- A toy motor uses this same small gear on three shafts; 30,000 a year. Each one carries a steel wheel 0.5 thick and must turn it without slip.
- Datum: the face of the carried wheel that looks toward the teeth.
- Shafts: 2.0 plain, then a 2.1 knurl up to a shoulder.
- Mating wheels: 50, 40 and 30 teeth, module 0.4, 20°, profile shift −0.4, on centres of 12, 10 and 8.
- Their teeth lie 1.35 to 2.35, 1.65 to 2.15 and 1.5 to 2.0 from the datum.
- Worst load: 34 N at the teeth, when a key is forced.
- Runs oiled against steel.

All three centre distances come out at 10 teeth, which is what lets one piece do three jobs. Ten teeth would normally be undercut, so the profile is shifted by +0.4, matching the wheels. The toothed length is 2.4 mm, just past the farthest mating wheel at 2.35.

Brass C260 runs well on oiled steel and can be staked. I turn the blank with a 4 mm seat at one end and hob straight through it. The seat then keeps ten tooth stubs, which key into a matching hole in the wheel, so torque doesn't depend on friction. Their ends are staked over the wheel into a head 4.4 mm across.

The bore is 2.05 mm: it slips over the plain shaft and grips the 2.1 mm knurl, with a 0.2 mm countersink as lead-in. About 0.6 mm of wall remains under the teeth. The grip at 34 × 2 = 68 N mm has to be tested.

CAD program (FreeCAD, mm):

```python
"""Pinion. Its wheel lies under z = 0, on the stubs of the teeth, whose ends are staked over it."""

import FreeCAD as App
import Part
from FreeCAD import Vector
from math import acos, cos, degrees, pi, radians, sin, tan

MODULE, PRESSURE_ANGLE, SHIFT, BACKLASH = 0.4, 20, 0.4, 0.04
PINION_Z = 10
WHEEL_T = 0.5
PINION_L = 2.4
SEAT_D = 4
STAKE_D = 4.4
STAKE_T = 0.25
KNURL_BORE = 2.05
LEAD_IN = 0.2


def polar(r, angle):
    return Vector(r * cos(radians(angle)), r * sin(radians(angle)), 0)


def bore_rims(part):
    return [e for e in part.Edges
            if isinstance(e.Curve, Part.Circle) and len(e.Vertexes) == 1
            and abs(e.Curve.Radius - KNURL_BORE / 2) < 1e-4]


def gear_outline(teeth, shift):
    """Involute teeth, the first on +X."""
    pitch, alpha = MODULE * teeth / 2, radians(PRESSURE_ANGLE)
    base, root, tip = pitch * cos(alpha), pitch - MODULE * (1.25 - shift), pitch + MODULE * (1 + shift)
    thickness = MODULE * (pi / 2 + 2 * shift * tan(alpha)) - BACKLASH

    def flank(r, side):
        roll = acos(min(base / r, 1))
        return side * degrees(thickness / 2 / pitch + tan(alpha) - alpha - tan(roll) + roll)

    radii = (root, (max(root, base) + tip) / 2 - MODULE / 4, tip)
    edges = []
    for k in range(teeth):
        at = 360 * k / teeth
        rise, fall = ([polar(r, at + flank(r, side)) for r in radii] for side in (-1, 1))
        edges += [
            Part.Arc(*rise).toShape(),
            Part.LineSegment(rise[-1], fall[-1]).toShape(),
            Part.Arc(*reversed(fall)).toShape(),
            Part.LineSegment(fall[0], polar(root, at + 360 / teeth + flank(root, -1))).toShape(),
        ]
    return Part.Face(Part.Wire(edges))


staked = True

teeth = gear_outline(PINION_Z, SHIFT)
seat = Part.Face(Part.Wire(Part.makeCircle(SEAT_D / 2)))
stubs = teeth.common(seat)
bore = pi * KNURL_BORE ** 2 / 4
spare = STAKE_T * (pi * STAKE_D ** 2 / 4 - bore) / (stubs.Area - bore)
stub_l = WHEEL_T if staked else WHEEL_T + spare

# teeth over the full length, turned down to the seat diameter below z = 0
pinion = teeth.translated(Vector(0, 0, -stub_l)).extrude(Vector(0, 0, stub_l + PINION_L))
around_seat = Part.makeCylinder(SEAT_D, stub_l, Vector(0, 0, -stub_l)).cut(
    Part.makeCylinder(SEAT_D / 2, stub_l, Vector(0, 0, -stub_l)))
pinion = pinion.cut(around_seat)
if staked:
    pinion = pinion.fuse(Part.makeCylinder(STAKE_D / 2, STAKE_T, Vector(0, 0, -WHEEL_T - STAKE_T)))
pinion = pinion.cut(Part.makeCylinder(KNURL_BORE / 2, 4 * PINION_L, Vector(0, 0, -2 * PINION_L)))
pinion = pinion.makeChamfer(LEAD_IN, bore_rims(pinion))

result = pinion
Part.show(result)
```
